Two side plates hold and guard the flight camera on a quadcopter's nose; 4,000 a year, ideally one shape for left and right. Fit parts from rack sheet come first.

Coordinates are (x, z), nose to -x, floor at z 0.
- Main plate: 2 mm thick, top at z 16. A tongue 7 mm long, centred on x -40.5, sticks out 3 mm and carries this part.
- Top plate: z 36 to 38, from x -39.5 back, with a slot 5.65 x 3.3 mm at x -32.
- M3 cross standoffs at (-60.5, 48.5), (-71.5, 22) and (-39.5, 19.5). The first carries an action camera: 9 N, shared by both plates.
- Camera: M2 pivot screws at (-55, 30), tilt 5 to 45 degrees, lens corner sweeping 19.3 mm. A second M2 screw may lock it: 10.5 mm from the pivot, below and behind it, for 20 degrees of tilt, or 13.5 mm from it, 10 degrees above straight back on a level camera, for all 40.

The tongue's 3 mm reach and the 3.3 mm slot suit 3 mm sheet: phenolic laminate for the fit set, carbon-epoxy for flight. It is routed, and both faces are chamfered 0.4 mm, so one shape serves both sides.

The plate stands on the tongue with the roof of a 7.15 x 2.2 mm slot. Only the roof's corners are relieved, so the 1.8 mm keel below has no notch. A 5.5 mm tab rises into the top plate and ends flush. The action camera's 9 N acts 20 mm ahead of the tongue, and the tabs, 20 mm higher, take the same 9 N between them.

The front edge is an arc that keeps at least 22 mm from the pivot, so the lens stays about 3 mm behind it. A crescent window opens the plate behind this guard. It leaves 1.7 mm of wall at the pivot hole.

Two curved slots, struck about the pivot at 10.5 and 13.5 mm, take the locking screw.

CAD program (CadQuery, mm):

```python
"""Cage plate. Lies flat: its x is the frame's x, its y the frame's z."""

import math

import cadquery as cq

ARM_T = 4
PLATE_T = 2
CAGE_T = 3
FOOT_T = 10
DECK_GAP = 20
ARM_Z = FOOT_T
MAIN_Z = ARM_Z + ARM_T
DECK_Z = MAIN_Z + PLATE_T
TOP_Z = DECK_Z + DECK_GAP
PAD_Z = TOP_Z + PLATE_T
M3_HOLE = 3.2
M2_HOLE = 2.2
CAGE_CHAMFER = 0.4
END_PLAY = 0.15  # a slot is this much longer than its tab or tongue; each is routed to 0.05
TONGUE_PLAY = 0.2  # for the sheet's thickness, all of it under the tongue
SLOT_RELIEF = 1.3  # rounds that clear the corners of a slot
SLOT_R = 0.65  # in the tongue's roots and its slot's lower corners; the other piece's chamfer clears it
SLOT_LEAD_IN = 0.5
TAB_RELIEF = 1.7  # rounds that clear the root of a tab
TAB_R = 0.5  # leads a tab into its slot
TONGUE_X, TONGUE_L = -40.5, 7  # it stops short of the front edge, so the nose has a shoulder at each end of it
UPPER_BAR = (-60.5, 48.5)
LOWER_BAR = (-71.5, 22)
REAR_BAR = (-39.5, 19.5)
CROSS_BARS = [UPPER_BAR, LOWER_BAR, REAR_BAR]
KEEL_Z = 12
HEEL_X = -33
CHIN_X = -56.5
GUARD_FOOT = (-75.5, 20)
GUARD_NOSE = (-77, 34.5)
GUARD_PEAK = (-60.5, 53)
SHOULDER_X = -40.5
WING_X = -24.5
WING_DEPTH = 2.5
CHIN_R = 12
GUARD_FOOT_R = 8
GUARD_PEAK_R = 4
SHOULDER_R = 2
HEEL_R = 1
TAB_X = -32
TAB_L = 5.5
CRESCENT = [(-59, 23.5), (-67.5, 25.5), (-69, 37), (-58.5, 45.5), (-45.5, 33.5)]  # lower end, round the guard, upper end
CRESCENT_BOSS = (-57, 32)
CRESCENT_END_R, CRESCENT_BEND_R = 1.2, 5
CAMERA_PIVOT = (-55, 30)  # a camera 26 high that reaches 10 behind it clears both decks and the rear bar at every tilt
LOCK_SLOTS = [(10.5, -75, 20), (13.5, -15, 40)]  # radius, middle direction and sweep; both are struck about the pivot


def corners(body, *points):
    """The upright edges of a flat body at these points."""
    return body.newObject(
        [body.edges(cq.selectors.NearestToPointSelector((x, y, CAGE_T / 2))).val() for x, y in points]
    )


def rims(plate):
    """The edges of a plate's two faces. They are eased wherever a hand, wire or strap can touch."""
    return plate.faces("|Z").edges()


def tongue_slot():
    """The cage stands on the tongue with this slot's roof. Only the roof is relieved, so the keel below has no notch."""
    end = (TONGUE_L + END_PLAY) / 2
    depth = PLATE_T + TONGUE_PLAY
    relief_r = SLOT_RELIEF / 2
    return (
        cq.Workplane("XY", origin=(TONGUE_X, DECK_Z, 0))
        .moveTo(-end, -depth)
        .lineTo(end, -depth)
        .lineTo(end, 0)
        .threePointArc((end - relief_r, relief_r), (end - SLOT_RELIEF, 0))
        .lineTo(-end + SLOT_RELIEF, 0)
        .threePointArc((-end + relief_r, relief_r), (-end, 0))
        .close()
        .extrude(CAGE_T)
        .edges("|Z and <Y")
        .fillet(SLOT_R)
    )


def lock_slot(radius, direction, sweep):
    """A round-ended slot along an arc about the camera's pivot."""
    r = M2_HOLE / 2

    def at(distance, angle, along=0):
        a = math.radians(angle)
        return (
            CAMERA_PIVOT[0] + distance * math.cos(a) - along * math.sin(a),
            CAMERA_PIVOT[1] + distance * math.sin(a) + along * math.cos(a),
        )

    start, end = direction - sweep / 2, direction + sweep / 2
    return (
        cq.Workplane("XY")
        .moveTo(*at(radius - r, start))
        .threePointArc(at(radius - r, direction), at(radius - r, end))
        .threePointArc(at(radius, end, r), at(radius + r, end))
        .threePointArc(at(radius + r, direction), at(radius + r, start))
        .threePointArc(at(radius, start, -r), at(radius - r, start))
        .close()
        .extrude(CAGE_T)
    )


heel, chin, shoulder = (HEEL_X, KEEL_Z), (CHIN_X, KEEL_Z), (SHOULDER_X, TOP_Z)
wing_top, wing_tip, flank = (WING_X, TOP_Z), (WING_X, TOP_Z - WING_DEPTH), (HEEL_X, DECK_Z)
tab_front, tab_rear = TAB_X - TAB_L / 2, TAB_X + TAB_L / 2

window = (
    cq.Workplane("XY")
    .moveTo(*CRESCENT[0])
    .lineTo(*CRESCENT[1])
    .threePointArc(CRESCENT[2], CRESCENT[3])
    .lineTo(*CRESCENT[4])
    .threePointArc(CRESCENT_BOSS, CRESCENT[0])
    .close()
    .extrude(CAGE_T)
)
window = corners(window, CRESCENT[0], CRESCENT[-1]).fillet(CRESCENT_END_R)
window = corners(window, CRESCENT[1], CRESCENT[3]).fillet(CRESCENT_BEND_R)

plate = (
    cq.Workplane("XY")
    .moveTo(*heel)
    .lineTo(*flank)
    .tangentArcPoint(wing_tip, relative=False)
    .lineTo(*wing_top)
    .lineTo(tab_rear + TAB_RELIEF, TOP_Z)
    .threePointArc((tab_rear + TAB_RELIEF / 2, TOP_Z - TAB_RELIEF / 2), (tab_rear, TOP_Z))
    .lineTo(tab_rear, PAD_Z)
    .lineTo(tab_front, PAD_Z)
    .lineTo(tab_front, TOP_Z)
    .threePointArc((tab_front - TAB_RELIEF / 2, TOP_Z - TAB_RELIEF / 2), (tab_front - TAB_RELIEF, TOP_Z))
    .lineTo(*shoulder)
    .lineTo(*GUARD_PEAK)
    .threePointArc(GUARD_NOSE, GUARD_FOOT)
    .lineTo(*chin)
    .close()
    .extrude(CAGE_T)
)
plate = corners(plate, chin).fillet(CHIN_R)
plate = corners(plate, GUARD_FOOT).fillet(GUARD_FOOT_R)
plate = corners(plate, GUARD_PEAK).fillet(GUARD_PEAK_R)
plate = corners(plate, shoulder).fillet(SHOULDER_R)
plate = corners(plate, heel, wing_top, wing_tip).fillet(HEEL_R)
plate = corners(plate, (tab_front, PAD_Z), (tab_rear, PAD_Z)).fillet(TAB_R)
plate = plate.cut(window)
plate = rims(plate).chamfer(CAGE_CHAMFER)

plate = plate.cut(tongue_slot())
around_slot = cq.selectors.BoxSelector(
    (TONGUE_X - 5, DECK_Z - 3, -1), (TONGUE_X + 5, DECK_Z + 1, CAGE_T + 1)
)
plate = rims(plate).edges(around_slot).chamfer(SLOT_LEAD_IN)

plate = plate.cut(cq.Workplane("XY").pushPoints(CROSS_BARS).circle(M3_HOLE / 2).extrude(CAGE_T))
plate = plate.cut(cq.Workplane("XY").pushPoints([CAMERA_PIVOT]).circle(M2_HOLE / 2).extrude(CAGE_T))
for radius, direction, sweep in LOCK_SLOTS:
    plate = plate.cut(lock_slot(radius, direction, sweep))

result = plate
```
